Five pivots on each palletizing robot need their outer end closed against cardboard dust, which makes 1,500 covers a year. The datum is the machined face round the bearing bore. The bore is 55 mm wide, with an O-ring groove at its mouth, 57.4 mm across and 2.4 deep, that the cover must close. In the rods' pivots the bearing's outer ring ends 6 mm below the face and needs a stop there, for a thrust of up to 1 kN; its cage turns within 52 mm. At assembly the spacer behind that ring is faced to leave 0 to 0.02 mm between ring and stop. A lock nut and washer, 49 mm across, turn inside, and the pin's end stands up to 7 mm proud of the face. Six M4 threads lie on a 67 mm circle. The rods' eyes are 78.7 mm across just below the face, where a 0.5 mm chamfer leaves a flat 77.7 mm across.

Everything here is round, and 1,500 a year suits a bar lathe, so I turn it from 6061-T6 and anodise it. It is 78 mm across and stands 12 mm high. Its edge reaches 0.1 mm out over the eye's chamfer, but stays inside the eye's side. The hollow reaches 10 mm above the face: 3 mm of air over the pin's end, under a 2 mm roof.

The spigot is 6 mm long and 54.92 mm across. It is bored to 52 mm, so that it stops the outer ring without touching the cage. At 1 kN its end presses with only about 5 MPa. The flange seats on the face, which takes the screws' clamping; the thin spigot then carries working thrust only. The flange also closes the O-ring's groove. The six M4 heads are sunk 4.5 mm, so nothing stands out to catch dust or sleeves.

The part in CadQuery (millimetres):

```python
"""Medium cap."""

import cadquery as cq

SLIP = 0.04  # off a spigot's diameter
CLEAR = {3: 3.4, 4: 4.5, 5: 5.5, 6: 6.6, 8: 9, 10: 11, 12: 13.5}
SINK = {4: 8, 5: 10, 6: 11, 8: 14.5, 10: 17.5, 12: 20}
MEDIUM = {"od": 55, "width": 17, "cup": 13, "cage": 52, "cap": 78, "cap_pcd": 67}
INSET = 2
EDGE = 0.3
CAP_H, CAP_ROOM, CAP_SCREWS, CAP_SINK = 12, 10, 6, 4.5
CUP_FIT = 0.04  # off the bore of a bearing's cup (P7)


def spigot_length(series):
    return INSET + series["width"] - series["cup"]


def cap_profile(series):
    """The flange closes the O-ring's gland, and the spigot stops the outer rings."""
    r, spigot, bore = series["cap"] / 2, (series["od"] - CUP_FIT - SLIP) / 2, series["cage"] / 2
    tip, top = -spigot_length(series), CAP_H
    inside = [(0, top), (0, CAP_ROOM), (bore, CAP_ROOM)]
    return [(bore, tip), (spigot - EDGE, tip), (spigot, tip + EDGE), (spigot, 0), (r, 0), (r, top - 1), (r - 1, top), *inside]


series = MEDIUM

cap = (
    cq.Workplane("XZ")
    .polyline(cap_profile(series))
    .close()
    .revolve(360, (0, 0), (0, 1))
    .faces(">Z")
    .workplane(origin=(0, 0, CAP_H))
    .polarArray(series["cap_pcd"] / 2, 0, 360, CAP_SCREWS)
    .cboreHole(CLEAR[4], SINK[4], CAP_SINK)
)

result = cap
```
